Swing arm and greased gearbox of a robot's left drive wheel; 50 a year. Datum: wheel axis, x rearward, y up, z outward from the robot's middle.
- Wheel bearing 20 × 47 × 14 at z 123–137, up to 2,100 N; lip seal 40 × 7 outside it. Layshaft bearing 10 × 26 × 8 at x 51, z 123–131.
- Gears: 87 diameter at x 0, z 104–120; 74 at x 51, z 92–102, and beside it 19 to z 121; pinion 16 at x 94.2.
- Cover at z 91: M5 at (−43, ±38), (36, ±41), (127, 0); 5 mm dowels at (−45, −23), (100, 38).
- Pivot at (−170, 12): two flanged bushes, 20 outside, in a bracket 59.5 wide.
- Spring, 50 diameter, 615 N: foot at (0, 50), z 118.5.
- Stop post, 12.7 diameter, at x 160, z 118.5. Its 24 mm rubber rings, faces at y 41 and −26, must end the swing at 4° up and 5.5° down.
- Wheel from z 150; nothing below y −50.

Gearbox and arm are one piece, so the gears keep their centres however the arm is loaded. At 50 a year a casting tool doesn't pay; I mill it from 6061-T6.

Bearing seats, seal seat and gear room all open to the joint face at z 91, so they can be cut from one side and stay in line. The seal goes in first, from inside.

The outer face is at z 146, 4 mm from the wheel. The underside is at y −48. Round the large gear the room is 91 mm in diameter, which leaves 2.5 mm of wall below. On top a pad rises to y 54 with a 4 mm pocket, so 4.5 mm stays under the spring.

The spring stands over the shaft, so the neck takes only drive forces and a twist, since the wheel runs further out. It is solid, 36 × 55 mm. Behind, a lug 10 mm thick from y 7 to 17 meets the rubber rings at the two angles. Its 18 mm hole clears the post as the arm swings.

The model, in build123d:

```python
"""Left gear case, on the brief's axes. UP, DOWN and LEFT only name +z, -z and +x here: outward, inward and rearward on the robot."""

import math
from build123d import *

FIRST_M = 0.8
MOTOR_TEETH = 18
FIRST_TEETH = 90
SECOND_M = 1
LAY_TEETH = 17
OUTPUT_TEETH = 85
LAY_X = SECOND_M * (LAY_TEETH + OUTPUT_TEETH) / 2
MOTOR_X = LAY_X + FIRST_M * (MOTOR_TEETH + FIRST_TEETH) / 2
SPLIT = 91
STEP = 103.5
FLOOR = 123
CASE_FACE = 146
CASE_FROM, CASE_TO, CASE_HALF, CASE_R, PAD_TOP, PAD_HALF = -54, 136, 48, 14, 54, 32
PIVOT_AT = (170, 12)
PIVOT_BOSS_R = 18
BUSH_D = 20
CASE_MID = (SPLIT + CASE_FACE) / 2
COVER_SCREWS = [(-43, 38), (-43, -38), (36, 41), (36, -41), (127, 0)]
DOWELS = [(-45, -23), (100, 38)]
WHEEL_BEARING, LAY_BEARING, SEAL = (20, 28.6, 47, 14), (10, 15.1, 26, 8), (25, 40, 7)  # 6204, 6000, DIN 3760
STOP_Y = 160
LUG_TO = 175
LUG_Y = (7, 17)
SPRING_D = 50
SPRING_POCKET = 4
UP = (0, 0, 1)
DOWN = (0, 0, -1)
LEFT = (1, 0, 0)


def tan(angle):
    return math.tan(math.radians(angle))


def level(z):
    return Plane.XY.offset(z)


def facing(y):
    """The plane at y with coordinates (x, z); it looks along -y, down on the robot."""
    return Plane.XZ.offset(-y)


def at(point, way=UP, x_dir=None):
    """The place at point whose z looks along way; where way is square to z, its y looks along +z."""
    across = Vector(UP).cross(Vector(way))
    return Plane(point, x_dir or (across if across.length > 0.5 else LEFT), way).location


def outline(points, plane=Plane.XY):
    """A polygon of (x, y) or (x, y, corner radius)."""
    with BuildSketch() as sketch:
        turn = sum(a[0] * b[1] - a[1] * b[0] for a, b in zip(points, [*points[1:], points[0]]))
        Polygon(*[p[:2] for p in (points if turn > 0 else points[::-1])], align=None)
        for x, y, radius in (p for p in points if len(p) > 2):
            fillet(sketch.vertices().sort_by_distance((x, y, 0))[0], radius)
    return plane * sketch.sketch


def circles(points, diameter, plane=Plane.XY):
    with BuildSketch() as sketch:
        with Locations(*points):
            Circle(diameter / 2)
    return plane * sketch.sketch


def pierce(sketch, reach=8):
    """Cuts a sketch through the wall that it lies on."""
    extrude(sketch, reach, both=True, mode=Mode.SUBTRACT)


def sink(sketch, depth):
    """Cuts a sketch into the face that it lies on."""
    extrude(sketch, -depth, mode=Mode.SUBTRACT)


def blind(places, diameter, depth, core, drilled):
    """Blind holes at places: diameter to depth, then the drill's core to its point."""
    profile = [(0, 0), (diameter / 2, 0), (diameter / 2, -depth), (core / 2, -depth), (core / 2, -drilled), (0, -drilled - core / 2 / tan(59))]
    for place in places:
        plane = Plane(place)
        revolve(outline(profile, Plane(plane.origin, plane.x_dir, -plane.y_dir)), Axis(plane.origin, plane.z_dir), mode=Mode.SUBTRACT)


def case_outline(side, plane=Plane.XY):
    """The greased gear case is the swing arm: spring pad on top, pivot ahead, stop lug behind."""
    (x, y), r, (low, high) = PIVOT_AT, PIVOT_BOSS_R, LUG_Y
    pad = [(PAD_HALF + 14, CASE_HALF, 10.5), (PAD_HALF, PAD_TOP, 4), (-PAD_HALF, PAD_TOP, 4)]
    left = [(CASE_TO, -CASE_HALF, CASE_R), (CASE_TO, low, 10.5), (LUG_TO, low), (LUG_TO, high), (CASE_TO, high, 10.5), (CASE_TO, CASE_HALF, CASE_R), *pad,
            (-100, y + r, 30), (-x - r, y + r, r - 1), (-x - r, y - r, r - 1), (-110, y - r, 40), (CASE_FROM, -26, 10.5)]
    right = [(CASE_TO - 2, -CASE_HALF, 30), (x + r, y - r + 4, r - 1), (x + r, y + r, r - 1), (CASE_TO + 8, y + r, 12), (CASE_TO - 8, CASE_HALF, CASE_R), *pad,
             (CASE_FROM, CASE_HALF - 4, 8), (CASE_FROM, high, 10.5), (-LUG_TO, high), (-LUG_TO, low), (18 - STOP_Y, low, 30), (CASE_FROM, -10, 10.5)]
    return outline([(CASE_FROM, -CASE_HALF, CASE_R), *(left if side > 0 else right)], plane)


def case_pivot(side):
    return -side * PIVOT_AT[0], PIVOT_AT[1]


GEAR_ROOM = [(0, SECOND_M * (OUTPUT_TEETH + 2) + 4, FLOOR), (LAY_X, 32, FLOOR), (LAY_X, FIRST_M * (FIRST_TEETH + 2) + 4, STEP), (MOTOR_X, 24, STEP)]  # x, diameter, floor
LIP_BORE = 32
LAY_RELIEF = 19
RELIEF = 1.5
LUG_HOLE = 18
SEAL_Z = FLOOR + WHEEL_BEARING[3] + 0.5
SPRING_SEAT_D = SPRING_D + 2
CASE_SEATS = [(0, WHEEL_BEARING[2], FLOOR + WHEEL_BEARING[3]), (0, SEAL[1], SEAL_Z + SEAL[2]), (LAY_X, LAY_BEARING[2], FLOOR + LAY_BEARING[3])]
CASE_RELIEFS = [(0, LIP_BORE, CASE_FACE), (LAY_X, LAY_RELIEF, FLOOR + LAY_BEARING[3] + RELIEF)]
CASE_THREAD = (5, 13, 4.2, 16)
CASE_DOWEL = (5, 10, 4.8, 12)
side = 1

with BuildPart() as case:
    extrude(case_outline(side, level(SPLIT)), CASE_FACE - SPLIT)
    for x, diameter, floor in GEAR_ROOM + CASE_SEATS + CASE_RELIEFS:
        sink(circles([(x, 0)], diameter, level(floor)), floor - SPLIT)
    sink(circles([case_pivot(side)], BUSH_D, level(CASE_FACE)), CASE_FACE - SPLIT)
    blind([at((*p, SPLIT), DOWN) for p in COVER_SCREWS], *CASE_THREAD)
    blind([at((*p, SPLIT), DOWN) for p in DOWELS], *CASE_DOWEL)
    extrude(circles([(0, CASE_MID)], SPRING_SEAT_D, facing(PAD_TOP)), SPRING_POCKET, mode=Mode.SUBTRACT)
    pierce(circles([(side * STOP_Y, CASE_MID)], LUG_HOLE, facing(LUG_Y[1])), 13)

result = case.part
```
